The handle of a pull starter has a pocket in its face where the rope's knot is tied. The pocket must be closed flush after the rope is fitted, and the closure must stay in through years of hard pulls without tools or glue. At its mouth the pocket is 76 x 16 mm with 7.8 mm corners and 3 mm deep, down to a ledge 0.8 mm wide; the hollow for the knot lies below. The rope's pull goes into the handle, not into this part. The handle is PA6 and is used outdoors, and 50,000 are made a year.

Only the fit has to hold this part, since the knot pulls away from it. It is a 3 mm plate that rests on the ledge and ends flush with the handle's face. I mould it in PA6 like the handle, so both swell and shrink alike.

A plain press fit over the whole edge would depend on the exact size of two mouldings. The plate's edge therefore has only 0.04 mm of interference, and 16 small crush ribs do most of the gripping, eight along each long side. At the inner face they don't stand out from the plate's edge, so they don't hinder its start. Over the first millimetre they grow to 0.2 mm of interference, which the nylon takes up by deforming.

The outer face has two shallow cross grooves. The plate is injection moulded with a straight pull.

The model, in CadQuery:

```python
"""Rope button."""

import cadquery as cq

PULL_BAR = (82, 22, 10.8)
INSET = 2.96

button = (
    cq.Workplane("XY")
    .box(PULL_BAR[0] - 2 * INSET, PULL_BAR[1] - 2 * INSET, 3, centered=(True, True, False))
    .edges("|Z")
    .fillet(PULL_BAR[2] - INSET)
)

# crush ribs
rib = (
    cq.Workplane("XZ")
    .polyline([(0, 0), (0.1, 0), (0.3, 1), (0.3, 3), (0, 3)])
    .close()
    .revolve(360, (0, 0, 0), (0, 1, 0))
    .val()
)
ribs = (
    cq.Workplane("XY")
    .rarray(8, PULL_BAR[1] - 2 * 3.1, 8, 2)
    .eachpoint(lambda loc: rib.moved(loc))
)
button = button.union(ribs)

grooves = (
    cq.Workplane("XY", origin=(0, 0, 2.5))
    .pushPoints([(-10, 0), (10, 0)])
    .rect(1, 20)
    .extrude(0.5)
)
button = button.cut(grooves)

result = button
```
